- A small two-way key on a radio handset: pressing either end closes one of two switches, never both.
- Datum: the circuit board's face under the key's middle; x along the key, z toward the thumb, mm.
- Switches: 6 square, at x ±4.5, button tops at z 5.0, travel 0.25, with their own return springs.
- Panel: inner face at z 10.4, outer face at z 12.0 round the key, with an opening 12.6 × 5.0.
- It goes in from behind, before the board.
- Thumb force up to 10 N, anywhere on top; found by feel, without looking.
- Quantity: 20,000 a year.

Pressing the middle must not close both switches, so a leg stands between them and ends 0.05 above the board. It takes a central push straight down: its rounded foot has a flat of about 0.32 × 3.8, on which 10 N is about 8 MPa. The foot swings under 0.5 each way and stays clear of the switch bodies.

A 2 mm axle, 7 long, lies just under the panel. It is wider than the 5.0 opening, so the key can't fall out, and the switches' springs hold it up. Two pins of 2.4 reach down to 0.02 above the buttons. A tilt of 2.8° moves their outer edges 5.6 × sin 2.8° = 0.27, which takes up the gap and the full travel.

The cap is 12 × 4.4, which leaves 0.3 all round. Five ribs give grip, and the middle one is 0.8 taller, so the thumb finds the centre. It is one ABS moulding. Two pockets underneath hollow the cap beside the axle, but its ends stay solid round the pins, 3.0 × 4.4 and 4.25 high, and may still sink a little.

Straight, the leg's two narrow sides would have no draft over their depth of 9.3, and would scuff as the key leaves the mould. So they taper toward the foot by 0.6°, or 0.1 each, which takes the leg from 4.0 long at the axle to 3.8 at the foot.

The part in CadQuery (millimetres):

```python
"""Trim rocker. A ribbed bar over two switches, which spring it back; its axle bears under the face. z = 0 lies 4.6 below the circuit board's face."""

from math import radians, tan
import cadquery as cq

DRAFT = 0.6
PCB_T = 1.6
SHELL_WALL = 2
PLATE_FACE_Z = 17
TRIM = (12, 4.4)
TRIM_PITCH = 9
AXLE_D = 2
FULCRUM_T = 1.5
HANDSET_PCB_Z = 3
SWITCH_H = 5
HANDSET_PCB_TOP = HANDSET_PCB_Z + PCB_T
PLUNGER_Z = HANDSET_PCB_TOP + SWITCH_H + 0.02


def prism(w, h, r, start, end, draft, x=0):
    """A rounded oblong block from start up to end; it narrows toward the end by the draft."""
    by = (end - start) * tan(radians(draft))
    first = cq.Sketch().rect(w, h).vertices().fillet(r)
    last = cq.Sketch().rect(w - 2 * by, h - 2 * by).vertices().fillet(max(r - by, 0.2))
    return (
        cq.Workplane("XY", origin=(x, 0, start))
        .placeSketch(first, last.moved(cq.Location((0, 0, end - start))))
        .loft(ruled=True)
    )


TRIM_AXLE_Z = PLATE_FACE_Z - SHELL_WALL - AXLE_D / 2 - 0.05


def fulcrum(top):
    """A rocker's leg stands on the board between its two switches, so that only one can close at a time"""
    foot = HANDSET_PCB_TOP + 0.05
    return (
        cq.Workplane("XZ")
        .polyline([
            (-FULCRUM_T / 2, top),
            (-FULCRUM_T / 2 + 0.2, foot),
            (FULCRUM_T / 2 - 0.2, foot),
            (FULCRUM_T / 2, top),
        ])
        .close()
        .extrude(TRIM[1] / 2, both=True)
        .edges("|Y and <Z")
        .fillet(0.4)
    )


top = PLATE_FACE_Z + 1.2
rocker = prism(*TRIM, 0.6, TRIM_AXLE_Z, top, DRAFT)
for x in (-4.5, -2.25, 0, 2.25, 4.5):
    rocker = rocker.union(prism(1.2, TRIM[1] - 0.6, 0.3, top, top + (0.8 if x else 1.6), 5, x))

axle = (
    cq.Workplane("XZ")
    .center(0, TRIM_AXLE_Z)
    .circle(AXLE_D / 2)
    .extrude(TRIM[1] / 2 + 1.3, both=True)
)
rocker = rocker.union(axle)

plunger_h = TRIM_AXLE_Z - PLUNGER_Z
for x in (TRIM_PITCH / 2, -TRIM_PITCH / 2):
    plunger = cq.Solid.makeCone(
        1.2,
        1.2 - plunger_h * tan(radians(1)),
        plunger_h,
        cq.Vector(x, 0, TRIM_AXLE_Z),
        cq.Vector(0, 0, -1),
    )
    rocker = rocker.union(cq.Workplane(obj=plunger))

# the leg, whose narrow sides taper toward the foot too
leg_h = TRIM_AXLE_Z - HANDSET_PCB_TOP
narrowing = 2 * leg_h * tan(radians(DRAFT))
taper = (
    cq.Workplane("XY", origin=(0, 0, HANDSET_PCB_TOP))
    .rect(2 * FULCRUM_T - narrowing, TRIM[1] - 0.4 - narrowing)
    .workplane(offset=leg_h)
    .rect(2 * FULCRUM_T, TRIM[1] - 0.4)
    .loft(ruled=True)
)
rocker = rocker.union(fulcrum(TRIM_AXLE_Z).intersect(taper))

for x in (2.15, -2.15):
    rocker = rocker.cut(prism(1.7, 2.2, 0.3, TRIM_AXLE_Z, top - 1.3, 1, x))

result = rocker
```
